Each front leg of a driverless warehouse truck ends in a load wheel, and this part houses the wheel and closes the end of the leg's hollow box. The tyre is 330 in diameter and 114 wide, and starts 6 from the leg's upright web. The web reaches 87.5 above and below the axle and ends 105 ahead of it; on top of it stands a cheek, 10 thick and cut to a radius of 190 about the axle, with its outer face flush with the web's. Behind the wheel, the leg's top and floor plates, both 8 thick, end against the part; the top plate's upper face is 145 above the axle and the floor's underside 65 below it. An outer side plate, with its inner face 122 from the web, is cut to a radius of 190 about the axle and then straight down. A loose wheel cover has its inner face 128 from the web. Nothing may hang lower than 90 below the axle. The part meets grit and knocks, and 300 are needed a year.

The side plate's cut-out sets the outside radius at 190. With a wall of 10 the inside is at 180, which leaves 15 mm round the tyre for grit and for wheel play.

Below the axle both ends run straight down for 85 mm. The rear one thus covers the end of the leg's floor plate, as the curve above it covers that of the top plate, and both welds have a solid face. The length along the axle is 127.5, so the arch enters the side plate's opening by 5.5 and stops 0.5 short of the cover, which can then seat on the axle.

I make it from one strip of S355, about 750 long when flat, laser-cut and rolled. A single strip has no seam over the wheel. It has no holes, because it is welded to the web, the cheek and the plates behind the wheel, then painted with the chassis. The front end has no web or side plate beside it, and hangs free for 172.5 below the cheek. A knock of about 4.4 kN at its tip starts to bend it toward the tyre, so after a bump there, check that the wheel still turns clear.

The part in build123d (millimetres):

```python
"""Wheel arch."""

from build123d import *

NEAR, FAR = SIDES = (-1, 1)
HALF = 650  # outer face of the side plates
BELLY = 80
LOAD_R = 165
ARCH_R, ARCH_T, COVER_T = 190, 10, 6
OUTER_RAIL = (175, 66, 20)
LEG_IN = 450
LEG_WEB = LEG_IN + OUTER_RAIL[1]
ARCH_W = HALF - COVER_T - 0.5 - LEG_WEB

with BuildPart() as arch:
    with BuildSketch():
        Circle(ARCH_R)
        Circle(ARCH_R - ARCH_T, mode=Mode.SUBTRACT)
        Rectangle(2 * ARCH_R, ARCH_R, align=(Align.CENTER, Align.MAX), mode=Mode.SUBTRACT)
        with Locations(*[(end * (ARCH_R - ARCH_T / 2), 0) for end in SIDES]):
            Rectangle(ARCH_T, LOAD_R - BELLY, align=(Align.CENTER, Align.MAX))
    extrude(amount=ARCH_W)

result = arch.part
```
